In the chest of a small walking robot, this part holds a 200 g battery pack, 66 mm wide, 22 deep and 62 high, and braces the torso around it. Measured from the centre line, the front face of the wall behind and the underside of the deck above, M2 screws join it to the wall at 9 mm either side, 53.5 down; to the deck at 21 and 33 either side, 8 forward; and to side plates, whose inner faces stand 44 either side, at 9 forward, 40.5 and 53.5 down. The lower side screws also hold the chest cover, whose inside is 29 forward. The wall behind is 30 wide and runs from 48.5 to 62.5 down. A servo 20 wide fills the middle down to 25 below the deck, and the pack's leads pass to the rear near its foot. The robot falls over several times a day, and the pack must be removable. We need 1,000 a year.

The pack must stay put in a fall, and the same piece can tie wall, deck and sides together. One blank of 1.5 mm 5052-H32, laser-cut and bent, does both without a tool.

The floor reaches 24 mm forward and the side lips 22. The lips stand 68 apart, which leaves 1 mm of foam on each side of the pack. The floor lies 89.5 below the deck, so a pack on 1 mm of foam ends 1.5 under the servo. Above that the back wall is open 32 mm wide for the servo.

Two upright slots, 2.4 wide, take a strap round the pack. A window of 34 x 20 lets the leads through. The screws into the wall behind are countersunk, so no head presses on the pack.

M2 would get fewer than four turns in this sheet, so the tabs and side flanges have 4.29 mm holes for clinch nuts. A hole of 4.2 would be 0.05 too small: the nut's shank may measure 4.22, and its hole should be 4.25 to 4.33. All eight are drawn at the middle of that range and held to 4.25 +0.08, measured after anodising.

The part in FreeCAD (millimetres):

```python
"""Battery tray, drawn where it sits in the robot: x = 0 is the centre line, y runs backward and z up.
The front face of the wall behind is y = -14.5, and the deck's underside is z = 120.5."""

import math
import FreeCAD as App
import Part
from FreeCAD import Vector

T, FORK_T = 1.5, 2  # the sheet; the depth to which a countersunk screw's hole is cut, right through it
R = T  # inside bend radius: one thickness
B = R + T  # from a flange's outside to the start of its bend
RELIEF = 1.5
M2_SINK = 4.4
SINK_HOLE = 2.4
CLINCH_D = 4.29  # the middle of 4.25 +0.08, measured after anodising; the nut's shank may measure 4.22
DECK_Z = 122
TORSO_X = 47
FRAME_X = TORSO_X - 2 * T  # inside of the frame's sides
FRAME_Y = 31
FRAME_FOOT = 62
CHEST_LOW = 74.5
CHEST_HIGH = 91
CHEST_SCREWS = [(-23.5, 67), (-26, 114)]  # y and z; only the first, the lower one, goes into the tray
BULKHEAD_Y = 13
TRAY_Y, TRAY_FLOOR = -BULKHEAD_Y - T, 31
TRAY_SCREWS, TRAY_SIDE_SCREW = [(-9, 67), (9, 67)], (-23.5, 80)
DECK_SCREWS = [(x, -22.5) for x in (-33, -21, 21, 33)]
BATTERY, TRAY_HALF = (66, 22, 62), 34  # 3S 3500 mAh, a size chosen for the chest
STRAP_W = 12
STRAP_Z = (CHEST_LOW + CHEST_HIGH) / 2


def level(z):
    """A wall from z to z + T, drawn in x and y."""
    return App.Placement(Vector(0, 0, z), App.Rotation())


def front(y):
    """A wall from y to y - T, drawn in x and z."""
    return App.Placement(Vector(0, y, 0), App.Rotation(Vector(1, 0, 0), 90))


def side(x):
    """A wall from x to x + T, drawn in y and z."""
    return App.Placement(Vector(x, 0, 0), App.Rotation(Vector(1, 1, 1), 120))


def profile(*corners):
    """A polygon; a corner's third number is its radius."""
    points = [Vector(c[0], c[1], 0) for c in corners]
    ends = []  # where each corner starts, its middle if it is round, and where it ends
    for i, corner in enumerate(corners):
        p = points[i]
        if len(corner) == 2:
            ends.append((p, None, p))
            continue
        radius = corner[2]
        u = (points[i - 1] - p).normalize()
        v = (points[(i + 1) % len(points)] - p).normalize()
        half = u.getAngle(v) / 2
        reach = radius / math.tan(half)
        middle = p + (u + v).normalize() * (radius / math.sin(half) - radius)
        ends.append((p + u * reach, middle, p + v * reach))
    edges = []
    for i, (start, middle, end) in enumerate(ends):
        if middle is not None:
            edges.append(Part.Arc(start, middle, end).toShape())
        edges.append(Part.LineSegment(end, ends[(i + 1) % len(ends)][0]).toShape())
    return Part.Face(Part.Wire(edges))


def both(*corners):
    """The corners of a right half, then those of its mirror image."""
    return (*corners, *((-c[0], *c[1:]) for c in reversed(corners)))


def holes(points, d):
    return [Part.Face(Part.Wire(Part.makeCircle(d / 2, Vector(x, y, 0)))) for x, y in points]


def slot(a, b, width):
    """A slot between the centres a and b."""
    a, b = Vector(a[0], a[1], 0), Vector(b[0], b[1], 0)
    tip = (b - a).normalize() * (width / 2)
    flank = Vector(-tip.y, tip.x, 0)
    return Part.Face(Part.Wire([
        Part.LineSegment(a - flank, b - flank).toShape(),
        Part.Arc(b - flank, b + tip, b + flank).toShape(),
        Part.LineSegment(b + flank, a + flank).toShape(),
        Part.Arc(a + flank, a - tip, a - flank).toShape(),
    ]))


def window(x0, x1, y0, y1, radius=1):
    return profile((x0, y0, radius), (x1, y0, radius), (x1, y1, radius), (x0, y1, radius))


def sheet(wall, outline, openings=()):
    """A flat piece of the sheet with its openings, set on its wall."""
    plate = outline.extrude(Vector(0, 0, T))
    for opening in openings:
        plate = plate.cut(opening.extrude(Vector(0, 0, T)))
    return plate.transformed(wall.toMatrix())


def countersink(shape, plane, points):
    """Holes and seats for M2 countersunk screws in the face that looks along the plane's normal."""
    depth = (M2_SINK - SINK_HOLE) / 2
    for x, y in points:
        hole = Part.makeCylinder(SINK_HOLE / 2, FORK_T, Vector(x, y, -FORK_T))
        seat = Part.makeCone(SINK_HOLE / 2, M2_SINK / 2, depth, Vector(x, y, -depth))
        for tool in (hole, seat):
            shape = shape.cut(tool.transformed(plane.toMatrix()))
    return shape


def bend(wall, a, b):
    """Bends the edge a to b (metal on its left) square toward the wall's normal."""
    a, b = wall.multVec(Vector(a[0], a[1], 0)), wall.multVec(Vector(b[0], b[1], 0))
    normal = wall.Rotation.multVec(Vector(0, 0, 1))
    section = Part.Face(Part.makePolygon([a, b, b + normal * T, a + normal * T, a]))
    return section.revolve(a + normal * (R + T), a - b, 90)


back, low, wide = front(TRAY_Y), TRAY_HALF - R, FRAME_X - B
root, top, edge = TRAY_FLOOR + R, DECK_Z - T - B, TRAY_Y - B

openings = [window(-17, 17, 36, 56, 3)]  # battery leads
for way in (-1, 1):
    openings.append(window(way * 15, way * 29, 66, 86, 3))
    openings.append(slot(*[(way * (BATTERY[0] / 2 + 0.7), STRAP_Z + end * STRAP_W / 2) for end in (-1, 1)], 2.4))
tray = sheet(
    back,
    profile(*both((low, root), (low, 60, 1), (wide, 60, 1), (wide, 96, 1), (38, 98, 1), (38, top), (16, top), (16, 93, 2))),
    openings,
)
tray = countersink(tray, front(TRAY_Y - T), TRAY_SCREWS)

# beside the battery
right = bend(back, (low, root + RELIEF), (low, 57)).multiFuse([
    sheet(
        side(TRAY_HALF),
        profile((edge, root + RELIEF), (edge, 57), (edge - 19, 57, 4), (edge - 19, root + RELIEF, 4)),
    ),
    # against the frame's side
    bend(back, (wide, FRAME_FOOT), (wide, 92)),
    sheet(
        side(FRAME_X - T),
        profile((edge, FRAME_FOOT), (edge, 92), (-FRAME_Y, 92, 2), (-FRAME_Y, FRAME_FOOT, 2)),
        holes([TRAY_SIDE_SCREW, CHEST_SCREWS[0]], CLINCH_D),
    ),
    # under the deck
    bend(back, (38, top), (16, top)),
    sheet(
        level(DECK_Z - 2 * T),
        profile((16, edge), (38, edge), (38, -27.5, 2), (16, -27.5, 2)),
        holes(DECK_SCREWS[2:], CLINCH_D),
    ),
])
left = right.mirror(Vector(0, 0, 0), Vector(1, 0, 0))

# under the battery
floor = [
    bend(back, (-low, root), (low, root)),
    sheet(level(TRAY_FLOOR - T), profile(*both((low, edge), (low, edge - 21, 4)))),
]

result = tray.multiFuse([*right.Solids, *left.Solids, *floor]).removeSplitter()
Part.show(result)
```
